Two rows of cells stand one above the other, and this conductor joins them at the rear. It carries 150 A at no more than 3.5 A/mm² between joints, and is fitted from behind.

Datum: the upper row's rear pole, at the centre of its flat top, which has an upright M6 stud. It may lie 1.75 off along the row.

The lower row ends in a fixed copper strap, 20 wide. Its upright face looks rearward, 59.85 behind the datum, with an M6 thread 229.2 below it. That height may vary by 2.5. Cells swell on each charge, so the ends shift; neither pole may be strained.

In between, edges of earthed steel flanges stand 58.85 behind the datum, from 18 to 22 and from 204 to 208 below it. Keep 5 from them. The insulated rear panel is at 70.35. Dry rooms; 300 a year.

The riser has to give between two rows that don't move together. It is therefore ten copper leaves of 0.3 mm, stacked over a form, pressure-welded at both ends and tinned. Loose, they bend with a hundredth of the stiffness of a 3 mm bar. At 20 wide they make 60 mm², so 150 A is 2.5 A/mm².

From the pole it runs back, turns down on a 6 mm radius and hangs to the lower strap. Its long drop stands 63.85 behind the pole, 5 from the steel flanges and 3.5 from the insulated panel. Only below the last flange does it step 4 forward, to lie flat on the strap. The step's upper bend begins 208.4 below the pole, just under the flange's lower edge at 208.2, so the full 5 is kept there too. A step begun 1 mm higher would pass that edge at 4.84, which is 0.16 short. A straight drop would pass the flanges at 1 mm.

The upper slot, 10 × 7, lets the stud lie 2 mm off along the row. The lower one, 11 × 7 and upright, takes up the 2.5 in height.

The part in build123d (millimetres):

```python
"""Tier riser. Hangs from the upper tier's rear pole (the origin). Its leaves are loose between its ends, so the rows can move without working on their poles.
It closes the string. The pack's fuse and the plug of the upper row's sensing wires go in after it, and both come out before it."""

from build123d import *

SHEET = 1.5  # the steel tray under each row
SHELF_Z = 243.5
CELL_T = 71.7
POLE_TOP = 207.2
CELLS = 8  # a tier
LINER = 1
SEPARATOR = 0.5
FOAM_SQUEEZED = 3.7
CELL_PITCH = CELL_T + SEPARATOR + FOAM_SQUEEZED
SHIMS = 2  # at each end, as thick as a liner
STACK = (CELLS - 1) * CELL_PITCH + CELL_T + 2 * (1 + SHIMS) * LINER
STACK_REAR = 684
STACK_Y = STACK_REAR - STACK / 2
CELL_DY = [(k - (CELLS - 1) / 2) * CELL_PITCH for k in range(CELLS)]
LAST_Y = STACK_Y + CELL_DY[-1]
CELL_Z = SHEET + LINER
BAR_T = 3
BAR_W = 20
HUMP_BEND = 6
END_SLOT = (10, 7)
LINK_Z = CELL_Z + POLE_TOP
RISER_Y = 705  # the face on which riser and rear tier strap lap
STRAP_REACH = RISER_Y - LAST_Y
LAP_Z = 224
LAP_END = 11
LAP_SLOT = (11, 7)  # in the riser: the tiers may lie 2.5 nearer or further apart
RISER_JOG, RISER_JOG_Z = 4, (237, 243)  # between these heights above the case's floor it steps back, clear of the upper row's steel flanges


def folded(plane, path, t, r=None):
    """A band t wide on the left of path, with inside radius r at each corner: the section of a bent sheet."""
    r = r or t
    points = [Vector(p) for p in path]
    ways = [(b - a).normalized() for a, b in zip(points, points[1:])]
    lefts = [Vector(-w.Y, w.X) for w in (ways[0], *ways, ways[-1])]
    others = [p + (a + b) * (t / (1 + a.dot(b))) for p, a, b in zip(points, lefts, lefts[1:])]
    with BuildSketch(plane) as section:
        Polygon(*points, *reversed(others), align=None)
        for p, q, a, b in zip(points[1:], others[1:], ways, ways[1:]):
            inside, outside = (q, p) if a.cross(b).Z > 0 else (p, q)
            fillet(section.vertices().sort_by_distance(inside)[0], r)
            fillet(section.vertices().sort_by_distance(outside)[0], r + t)
    return section.sketch


def riser_run(top, bottom):
    """The riser's front face between two heights, as (y, z) from its pole."""
    reaches = (STRAP_REACH + RISER_JOG, STRAP_REACH + RISER_JOG, STRAP_REACH, STRAP_REACH)
    return [(y, z - SHELF_Z - LINK_Z) for y, z in zip(reaches, (top, *RISER_JOG_Z[::-1], bottom))]


with BuildPart() as part:
    extrude(folded(Plane.YZ, [(-LAP_END, 0), *riser_run(SHELF_Z + LINK_Z, LAP_Z - LAP_END)], BAR_T, HUMP_BEND), BAR_W / 2, both=True)
    with BuildSketch():
        SlotOverall(*END_SLOT, rotation=90)
    extrude(amount=BAR_T, mode=Mode.SUBTRACT)
    with BuildSketch(Plane.XZ.offset(-STRAP_REACH)):
        with Locations((0, LAP_Z - SHELF_Z - LINK_Z)):
            SlotOverall(*LAP_SLOT, rotation=90)
    extrude(amount=-BAR_T, mode=Mode.SUBTRACT)

result = part.part
```
